In a drone's camera gimbal, this arm carries the tilt motor and everything beyond it, 0.14 kg in all, and is itself turned by the roll motor. From the point where the two axes cross, the roll motor's 12.5 mm hub ends 42 mm behind, with M2 threads 4.5 mm to each side and a 5 mm bore for wires; the tilt motor's mounting face lies 34.5 mm to the left, with M2 threads 8.8 mm fore and aft and a 12.5 mm hub pointing inward, and a 2 mm stop pin is wanted 9.2 mm ahead of the tilt axis and 3.8 mm below it. Two fixed 2 mm pins, 12 mm above and below the roll axis and 1.2 mm to its left, reach 2 mm past the end of the roll hub; they are to stop the arm by its edges at 46 degrees of roll each way, which takes a strip 13 mm wide. The camera and its holder sweep a 34 mm radius about the tilt axis, up to 19 mm to the left, landings reach 3 g, and 10,000 arms are needed a year.

The two motor faces must stay square to each other, or the picture leans as the camera tilts. A milled bracket would do that at a higher price. I blank the arm from 3 mm aluminium sheet, bend it, and only then drill the motor faces in a jig, so the places of the holes do not inherit the error of the bends. The angle between the faces still does, and has to be gauged.

Two bends, of 55 and 35 degrees, cut off the corner and shorten the strip. Behind the camera it passes 39 mm from the tilt axis, 5 mm clear of the sweep.

The strip is 13 mm wide and grows to 18 mm round the tilt motor, whose hub passes through a 13 mm hole. At 3 g the load is 4.1 N, up to 42 mm off, and twists the strip with 172 N mm. In 3 mm sheet that makes less than 10 MPa of shear.

A 1.98 mm hole takes the stop pin as a press fit. Three 2 mm holes lie along the slanted part.

The part in CadQuery (millimetres):

```python
"""Roll arm. The origin is the middle of the roll hub's end face, 42 mm behind the point where the axes cross; x points left, y up and z forward."""

import math
import cadquery as cq

HUB = 12.5
HUB_LENGTH = 10
HUB_SCREW = 4.5
STATOR_SCREW = 8.8
WIRE_BORE = 5  # a thin sleeve lines it, and the JST SUR plugs of the leads pass through end first
STOP_PIN_HOLE = 1.98
TILT_STOP = 10
TILT_RANGE = (-135, 90)
ARM_SHEET = 3
ROLL_ARM_WIDTH = 13
ROLL_FACE = 52
TILT_FACE = 34.5


def polar(radius, degrees):
    return radius * math.cos(math.radians(degrees)), radius * math.sin(math.radians(degrees))


def on_bend(centre, radius, degrees):
    x, z = polar(radius, degrees)
    return centre[0] + x, centre[1] + z


ROLL_RUN, ROLL_KNEE = 18, 55
ROLL_SLANT = (TILT_FACE - ROLL_RUN - 2 * ARM_SHEET) / math.cos(math.radians(ROLL_KNEE))
ROLL_END = ROLL_FACE - HUB_LENGTH  # height of the tilt axis
TILT_PIN = polar(TILT_STOP, sum(TILT_RANGE) / 2)

# The inside radius of the bends is one thickness.
inside, outside = ARM_SHEET, 2 * ARM_SHEET
knee = (ROLL_RUN, outside)
elbow = on_bend(knee, ROLL_SLANT, ROLL_KNEE)
slant_angle = ROLL_KNEE - 90

# Hub end, slant and both bends
strip = (
    cq.Workplane("XZ")
    .moveTo(-7.5, 0)
    .lineTo(ROLL_RUN, 0)
    .threePointArc(on_bend(knee, outside, (slant_angle - 90) / 2), on_bend(knee, outside, slant_angle))
    .lineTo(*on_bend(elbow, outside, slant_angle))
    .threePointArc(on_bend(elbow, outside, slant_angle / 2), on_bend(elbow, outside, 0))
    .lineTo(*on_bend(elbow, inside, 0))
    .threePointArc(on_bend(elbow, inside, slant_angle / 2), on_bend(elbow, inside, slant_angle))
    .lineTo(*on_bend(knee, inside, slant_angle))
    .threePointArc(on_bend(knee, inside, (slant_angle - 90) / 2), (ROLL_RUN, ARM_SHEET))
    .lineTo(-7.5, ARM_SHEET)
    .close()
    .extrude(ROLL_ARM_WIDTH / 2, both=True)
    .edges("|Z").edges("<X").fillet(6)
)

# Stator pad
stator_plane = cq.Plane(origin=(TILT_FACE - ARM_SHEET, 0, 0), xDir=(0, 1, 0), normal=(1, 0, 0))
side = [
    (ROLL_ARM_WIDTH / 2, elbow[1]),
    (ROLL_ARM_WIDTH / 2, ROLL_END - 14),
    (9, ROLL_END - 9),
    (9, ROLL_END + TILT_STOP + 2.5),
]
pad = (
    cq.Workplane(stator_plane)
    .polyline([*side, *[(-y, z) for y, z in reversed(side)]])
    .close()
    .extrude(ARM_SHEET)
)
for (_, height), radius in zip(side[1:], (2, 4, 7)):
    pad = pad.edges("|X").filter(lambda e: abs(e.Center().z - height) < 0.01).fillet(radius)

# Holes
hub_holes = (
    cq.Workplane("XY")
    .circle(WIRE_BORE / 2)
    .pushPoints([(-HUB_SCREW, 0), (HUB_SCREW, 0)])
    .circle(2.2 / 2)
    .extrude(ARM_SHEET)
)
stator_holes = (
    cq.Workplane(stator_plane)
    .pushPoints([(0, ROLL_END)])
    .circle((HUB + 0.5) / 2)
    .pushPoints([(0, ROLL_END - STATOR_SCREW), (0, ROLL_END + STATOR_SCREW)])
    .circle(2.2 / 2)
    .pushPoints([(TILT_PIN[1], ROLL_END + TILT_PIN[0])])
    .circle(STOP_PIN_HOLE / 2)
    .extrude(ARM_SHEET)
)
slant_x, slant_z = on_bend(elbow, outside, slant_angle)
along_x, along_z = polar(1, ROLL_KNEE)
slant_plane = cq.Plane(origin=(slant_x, 0, slant_z), xDir=(along_x, 0, along_z), normal=(-along_z, 0, along_x))
slant_holes = (
    cq.Workplane(slant_plane)
    .pushPoints([(-k * ROLL_SLANT / 4, 3) for k in (1, 2, 3)])
    .circle(2 / 2)
    .extrude(ARM_SHEET)
)

result = strip.union(pad).cut(hub_holes).cut(stator_holes).cut(slant_holes)
```
